Beside a robot's welding torch, the collision sensor, a cylinder of 55 mm lying 50 to 86 mm in front of the torch clamp's middle, needs shade on one side from sparks and metal droplets. The only fixing is a flat bracket side, 30 mm from the torch's axis, with two M5 threads 35 mm below that axis, level with the clamp's middle and 28 mm behind it. The clamp's two pinch screws, 25 mm above the axis and 13 mm before and behind the middle, are turned from this same side and must stay within reach; 300 shields a year.

Bracket and shade lie in one plane, 2.5 mm outside the sensor, so a flat plate does the job without a fold.

Behind, it is a narrow strip that carries the two screw holes and stays at least 9 mm below the torch's axis, which leaves the pinch screws open. In front of the clamp it fans out to about 36 mm above the axis and 78 mm below. Its top is a long edge between two corners: the rear edge stands 1 mm behind the sensor, and the front edge, though it slants, passes 5 mm in front of it even at the sensor's top, so the plate covers the whole side. If it ran up to a single corner, say 57 mm in front of the clamp's middle and 38 mm above the axis, it would reach only 77 mm at the axis and leave over a quarter of the sensor's side open to sparks.

The plate hangs some 108 mm in front of its nearest screw, so it is 4 mm thick to stay stiff. Aluminium 5052 keeps it light at the end of the robot, and steel droplets don't weld to it. It is laser-cut with 4 mm corner radii, then tumbled to take off the sharp edges. Bare metal is enough, as paint would burn.

CAD program (OpenSCAD, mm):

```openscad
// Spatter shield, seen from outside; its face on z = 0 lies on the bracket.
//
// The torch clamp's middle is at TORCH_AT, and the torch points toward +x, tilted down by TORCH_TILT degrees.

$fn = 96;

CLEARANCE = 5.5;  // for M5 screws
TORCH_AT = [282, 137];
TORCH_TILT = 12;
SHIELD_THICK = 4;

SHIELD_SCREWS = [for (along = [-28, 0]) [along, -35]];  // in front of the clamp's middle, above the torch's axis
SHIELD = [[238, 104], [296, 82], [368, 38], [375, 54], [377, 154], [336, 162], [328, 118], [242, 124]];
SHIELD_ROUND = 4;

eps = 0.01;

// A polygon with round corners, both outer and inner.
module outline(points, r) {
    offset(r = -r)
        offset(r = 2 * r)
            offset(delta = -r)
                polygon(points);
}

// Places children in the torch's frame: x along its axis, y out from it.
module by_torch() {
    translate(TORCH_AT)
        rotate(-TORCH_TILT)
            children();
}

difference() {
    linear_extrude(SHIELD_THICK)
        outline(SHIELD, SHIELD_ROUND);

    by_torch()
        for (p = SHIELD_SCREWS)
            translate([p.x, p.y, -eps])
                cylinder(d = CLEARANCE, h = SHIELD_THICK + 2 * eps);
}
```
